- Closes the back of a small control box that is taped under a drone.
- Datum: the taped face, which must end up flat, with nothing proud of it.
- Lid: 47 x 32 mm outside with 3 mm corners. It meets this part 3.9 mm from the taped face. It has pilots for 2.2 mm tapping screws at (-16.5, 10) and (16.5, -10); the screws are 6.5 mm long, with heads 4.2 mm across and 1.8 high.
- Circuit board: 43.6 x 28.6 x 1 mm, with its upper face level with the joint and 2.4 mm holes at the same two places. Solder points stand out underneath.
- The box must insulate. Loads are only those of plugging in.
- 1,000 a year.

A shallow insulating tray that must match a lid is a simple two-part moulding in ABS, with the parting line at its rim. Sides drafted by 1.5 degrees let it out.

Walls and floor are 1.2 mm. That leaves 0.5 mm round the board at the rim, and 1.7 mm under it for the solder points.

The board rests on two bosses that rise to 2.9 mm, at the lid's screw places. One screw at each goes through base and board into the lid, so the same two screws hold all three.

The heads have to vanish below the taped face. Each boss is therefore hollowed from outside, 4.8 mm wide and 1.9 mm deep, for a head 1.8 mm high. One millimetre of plastic remains between the head and the board. The bosses are 7 mm across at the foot, which leaves about 1.1 mm round the hollow.

CAD program (FreeCAD, mm):

```python
"""Case base."""

import math

import FreeCAD as App
import Part
from FreeCAD import Vector

CASE, CASE_WALL, CASE_CORNER, CASE_SPLIT = (47, 32, 9.5), 1.2, 3, 3.9  # CASE is the whole box, with its lid
CARD_T = 1
CARD_SCREWS, CARD_HOLE = [(-16.5, 10), (16.5, -10)], 2.4


def rounded_rectangle(length, width, radius, z):
    """A wire around the z axis, at height z."""
    x, y = length / 2 - radius, width / 2 - radius
    up = Vector(0, 0, 1)
    edges = [
        Part.makeLine(Vector(x + radius, -y, z), Vector(x + radius, y, z)),
        Part.makeCircle(radius, Vector(x, y, z), up, 0, 90),
        Part.makeLine(Vector(x, y + radius, z), Vector(-x, y + radius, z)),
        Part.makeCircle(radius, Vector(-x, y, z), up, 90, 180),
        Part.makeLine(Vector(-x - radius, y, z), Vector(-x - radius, -y, z)),
        Part.makeCircle(radius, Vector(-x, -y, z), up, 180, 270),
        Part.makeLine(Vector(-x, -y - radius, z), Vector(x, -y - radius, z)),
        Part.makeCircle(radius, Vector(x, -y, z), up, 270, 360),
    ]
    return Part.Wire(edges)


def tapered_block(length, width, radius, depth, taper):
    """A block from CASE_SPLIT down, narrower at its bottom."""
    inset = depth * math.tan(math.radians(taper))
    bottom = rounded_rectangle(length - 2 * inset, width - 2 * inset, radius - inset, CASE_SPLIT - depth)
    top = rounded_rectangle(length, width, radius, CASE_SPLIT)
    return Part.makeLoft([bottom, top], True, True)


floor = CASE_SPLIT - CARD_T
base = tapered_block(CASE[0], CASE[1], CASE_CORNER, CASE_SPLIT, 1.5)
base = base.cut(
    tapered_block(
        CASE[0] - 2 * CASE_WALL, CASE[1] - 2 * CASE_WALL, CASE_CORNER - CASE_WALL, CASE_SPLIT - CASE_WALL, 1.5
    )
)

posts = [Part.makeCone(3.5, 3.3, floor, Vector(x, y, 0)) for x, y in CARD_SCREWS]
base = base.multiFuse(posts).removeSplitter()
for x, y in CARD_SCREWS:
    base = base.cut(Part.makeCone(2.4, 2.3, 1.9, Vector(x, y, 0)))  # sinks the screw's head
    base = base.cut(Part.makeCylinder(CARD_HOLE / 2, CASE_SPLIT + 2, Vector(x, y, -1)))

result = base
Part.show(result)
```
